Please design the beam that carries one floor-level rail of a three-axis body positioner. Two go in each unit, so 300 a year.

Datum: the middle of the beam's underside.
- It stands on a 20 mm mild-steel floor plate, 1,220 mm long, with openings 39 mm wide under the beam.
- The rail is 23 mm wide and 1,212 mm long. Its seat is 63 mm up, with 20 M6 screws at 60 mm pitch that reach 12 mm below the seat.
- Bellows 55 mm wide travel along the rail, with their lower edge 67 mm up.
- Two carriages press with up to 8.5 kN each, or pull with 6.5 kN.
- Lifting bars of 35 mm pass across at the middle and 548 mm either side, 32 mm up.
- M10 transport screws enter the inner side 280 mm either side of the middle, 48 mm up.

The rail must lie straight after all joining work. The unit is near its mass limit, so save weight. Body-shop air, with weld spatter.

The beam is a length of S235 flat bar, 55 x 65 mm, sawn to 1,220 mm. It welds readily to the floor plate and is no wider than the bellows. Its top stays 2 mm below them.

Welding pulls the beam out of true, so the rail's seat is milled and tapped afterwards. The seat is a groove 2 mm deep and 23.2 mm wide, which guides the 23 mm rail. The M6 threads are 14 mm deep for 12 mm of screw.

A solid bar weighs 34 kg. Twenty-two holes of 40 mm, drilled 28 mm deep from below, take out about 7 kg. They leave side walls of 7.5 mm. Their points end 40 mm up, 6 mm short of the level that the rail's tap drills reach.

Three cross holes of 38 mm take the lifting bars. The M10 transport threads run from the inner side into 15 mm holes, 25 mm deep, from the outer side. Each end also has a 5 mm hole.

CAD program (build123d, mm):

```python
"""Base beam."""

from typing import NamedTuple
from build123d import *

base_length = 1220
beam_width = 55
beam_height = 65
lifting_hole, lifting_pitch, lifting_height = 38, 548, 32
transport_x, transport_height, transport_d, transport_depth = 280, 48, 15, 25
core_d, core_depth, core_pitch, core_count, core_middle = 40, 28, 45, 11, 275  # lighten the beams from below
rail_pitch = 60
groove_width = 23.2
groove_depth = 2
CUT = Mode.SUBTRACT
PITCH = {3: 0.5, 4: 0.7, 5: 0.8, 6: 1, 8: 1.25, 10: 1.5, 12: 1.75, 16: 2}
TAP_DRILL = {4: 3.3, 5: 4.2, 6: 5, 8: 6.8, 10: 8.5, 12: 10.2, 16: 14}
WAY = {"+X": (1, 0, 0), "-X": (-1, 0, 0), "+Y": (0, 1, 0), "-Y": (0, -1, 0), "+Z": (0, 0, 1), "-Z": (0, 0, -1)}


class Holes(NamedTuple):
    """Like holes in one face: the way it looks, its coordinate, and the two other coordinates of each hole."""

    face: str
    level: float
    spots: list
    d: float
    depth: float
    through: bool = True
    tap: int = 0
    tap_depth: float = 0
    bore: float = 0
    bore_depth: float = 0
    sink: float = 0
    ream: bool = False
    flat: bool = False
    fine: float = 0

    @property
    def pitch(self):
        return self.fine or PITCH[self.tap]

    def points(self, below=0.0):
        level = self.level - below * (1 if self.face[0] == "+" else -1)
        return [point(self.face[1], level, *spot) for spot in self.spots]

    def seats(self, lift=0.0):
        """Where the heads of its screws bear."""
        return [Plane(p, z_dir=WAY[self.face]).location for p in self.points(self.bore_depth - lift)]

    def threads(self):
        return [{"male": False, "d": self.tap, "pitch": self.pitch, "from": a, "to": b} for a, b in zip(self.points(), self.points(self.tap_depth))]


def tapped(face, level, spots, m, depth, through=False):
    return Holes(face, level, spots, TAP_DRILL[m], depth if through else depth + 3 * PITCH[m], through, m, depth)


def point(axis, level, u, v):
    return {"X": (level, u, v), "Y": (u, level, v), "Z": (u, v, level)}[axis]


def both(size, middle=0.0):
    return (middle - size / 2, middle + size / 2)


def grid(us, vs):
    return [(u, v) for u in us for v in vs]


def row(count, pitch, middle=0.0):
    return [middle + (k - (count - 1) / 2) * pitch for k in range(count)]


def block(xs, ys, zs, mode=Mode.ADD):
    with Locations((min(xs), min(ys), min(zs))):
        Box(*(abs(b - a) for a, b in (xs, ys, zs)), align=Align.MIN, mode=mode)


def drill(*tables):
    for h in tables:
        places = [Plane(p, z_dir=WAY[h.face]).location for p in h.points()]
        with Locations(*places):
            if h.sink:
                CounterSinkHole(h.d / 2, h.sink / 2, h.depth, 90)
            elif h.bore:
                CounterBoreHole(h.d / 2, h.bore / 2, h.bore_depth, h.depth)
            else:
                Cylinder(h.d / 2, h.depth, align=(Align.CENTER, Align.CENTER, Align.MAX), mode=CUT)
            if h.tap:
                Cylinder(h.tap / 2, h.tap_depth, align=(Align.CENTER, Align.CENTER, Align.MAX), mode=CUT)


x_rail_spots = grid(row(20, rail_pitch), [0])
lifting_holes = Holes("-Y", -beam_width / 2, grid(row(3, lifting_pitch), [lifting_height]), lifting_hole, beam_width)
x_rail_taps = tapped("+Z", beam_height - groove_depth, x_rail_spots, 6, 14)
transport_spots = grid(both(2 * transport_x), [transport_height])
base_beam_holes = [
    Holes("-Y", -beam_width / 2, transport_spots, transport_d, transport_depth, False),
    Holes("-Z", 0, [(x, 0) for middle in both(2 * core_middle) for x in row(core_count, core_pitch, middle)], core_d, core_depth, False),
    tapped("+Y", beam_width / 2, transport_spots, 10, beam_width - transport_depth, True),
    *[Holes(face, x, [(0, 13)], 5, 10, False) for face, x in zip(("-X", "+X"), both(base_length))],
]

with BuildPart() as part:
    block(both(base_length), both(beam_width), (0, beam_height))
    block(both(base_length), both(groove_width), (beam_height - groove_depth, beam_height), CUT)
    drill(lifting_holes, x_rail_taps, *base_beam_holes)
    for blind in base_beam_holes[:2]:
        with Locations(*blind.seats(-blind.depth)):
            Cone(0, blind.d / 2, 0.3 * blind.d, align=(Align.CENTER, Align.CENTER, Align.MAX), mode=CUT)

result = part.part
```
